Twenty of these gears are needed a year, four in each leg support. Each turns on a fixed 10 mm axle and carries an arm that a spring pulls.

Teeth: 60, module 2, 25 degrees, 14 mm wide. They mesh with 30 teeth at 90 mm centres or with 20 teeth at 80 mm. Allow 0.5 mm of backlash in the pair. The worst tooth force is 500 N, and the arm's torque is 15 N m.

Heights count from the gear's back face. Two 10 × 19 × 5 bearings lie at 0 to 5 and at 17 to 22, with a spacer between their inner rings. The arm is 8 mm thick, lies at 14 to 22, and has a 24 mm bore and six 4.5 mm holes on a 40 mm circle. It must come off without disturbing the bearings. The nearest link plate is 5 mm behind the gear.

The gears are open, run dry in damp air at 5 to 35 °C, and are carried on a weak leg, so every gram counts.

Dry running, damp and low mass point to acetal, which swells far less than nylon. At this number it is milled from plate, its seats are bored, and the teeth are hobbed on those seats so that they run true.

With a form factor of 0.42, safe for 60 teeth, 500 N gives 500 / (14 × 2 × 0.42), about 42 MPa. Each tooth is thinned by 0.25 mm, half of the backlash.

A bearing presses in from each end against a 17 mm bore between them. The front hub, 23.9 mm across and 8 mm high, centres the arm. Six 4 mm holes for M4 threads match the arm's circle. Two screws are enough: 15,000 / 40 = 375 N each, or 12 MPa on 8 mm of acetal.

The back is hollowed to 104 mm, leaving a 5.5 mm rim under the teeth and a 2.5 mm disc. A boss 49 mm across and 8 mm thick stays for the screws, and a 26 mm hub for the rear bearing.

The model, in CadQuery:

```python
"""Large gear."""

import math
import cadquery as cq

MODULE = 2
PRESSURE_ANGLE, ROOT_R = 25, 0.5  # for thick roots
THINNING = 0.25  # off each tooth: 0.5 of backlash as cut, of which the spring's pull takes up to 0.3 and warmth 0.1; the spring keeps the same flanks together
LARGE_TEETH = 60
GEAR_T = 14
HUB_D, HUB_H = 24, 8
RECESS_D, DISC_T = 104, 2.5  # a large gear is hollowed from behind, to a rim of 1.2 tooth depths
BOSS_D, BOSS_T, BACK_HUB_D = 49, 8, 26  # what stays in that hollow, for the arm's screws and the rear bearing
GEAR_L = GEAR_T + HUB_H
ARM_BOLT_R = 20
ARM_BOLTS = 6
AXLE_D = 10
GEAR_BEARING = (AXLE_D, 19, 5)  # 6800: bore, outside, width
GEAR_BORE_D = 17
GEAR_BEARING_SEAT = GEAR_BEARING[1] - 0.08  # a press fit in acetal
CHAMFER = 0.5
SLIP = 0.1


def polar(r, angle):
    return (r * math.cos(math.radians(angle)), r * math.sin(math.radians(angle)))


def ring(bore, d, length):
    return cq.Workplane("XY").circle(d / 2).circle(bore / 2).extrude(length)


def tip_d(teeth):
    return MODULE * (teeth + 2)


def toothed(teeth):
    """A spur gear's outline, with a tooth on +x."""
    pitch_r, pressure = MODULE * teeth / 2, math.radians(PRESSURE_ANGLE)
    base_r, tip_r, root_r = pitch_r * math.cos(pressure), tip_d(teeth) / 2, pitch_r - 1.25 * MODULE
    foot_r, step = max(base_r, root_r + ROOT_R), 360 / teeth

    def half(r):
        roll = math.acos(base_r / r)
        return math.degrees((math.pi * MODULE / 2 - THINNING) / (2 * pitch_r) + math.tan(pressure) - pressure - math.tan(roll) + roll)

    floor = half(foot_r) + math.degrees(ROOT_R / root_r)
    outline = cq.Workplane("XY").moveTo(*polar(root_r, floor - step))
    for a in (k * step for k in range(teeth)):
        outline = (
            outline.lineTo(*polar(root_r, a - floor))
            .radiusArc(polar(foot_r, a - half(foot_r)), foot_r - root_r)
            .threePointArc(polar(pitch_r, a - half(pitch_r)), polar(tip_r, a - half(tip_r)))
            .lineTo(*polar(tip_r, a + half(tip_r)))
            .threePointArc(polar(pitch_r, a + half(pitch_r)), polar(foot_r, a + half(foot_r)))
            .radiusArc(polar(root_r, a + floor), foot_r - root_r)
        )
    return outline.close()


def hubbed_gear(teeth, hub_d):
    """A 6800 bearing goes in from each end, against the middle shoulder."""
    seat, wide = GEAR_BEARING_SEAT, GEAR_BEARING[2]
    hub = cq.Workplane("XY").circle(hub_d / 2).extrude(GEAR_L).faces(">Z").edges().chamfer(CHAMFER)
    gear = toothed(teeth).extrude(GEAR_T).union(hub)
    for end in (">Z", "<Z"):
        gear = gear.faces(end).workplane(origin=(0, 0, 0)).cboreHole(GEAR_BORE_D, seat, wide, GEAR_L / 2)
    return (
        gear.faces("<Z or >Z")
        .edges("%CIRCLE")
        .filter(lambda e: abs(2 * e.radius() - seat) < 0.01)
        .chamfer(CHAMFER)
    )


result = (
    hubbed_gear(LARGE_TEETH, HUB_D - SLIP)  # the hub is the arm's pilot
    .cut(ring(BOSS_D, RECESS_D, GEAR_T - DISC_T))
    .cut(ring(BACK_HUB_D, RECESS_D, GEAR_T - BOSS_T))
    .faces(">Z")
    .workplane(origin=(0, 0, 0))
    .polarArray(ARM_BOLT_R, 0, 360, ARM_BOLTS)
    .hole(4)  # M4
)
```
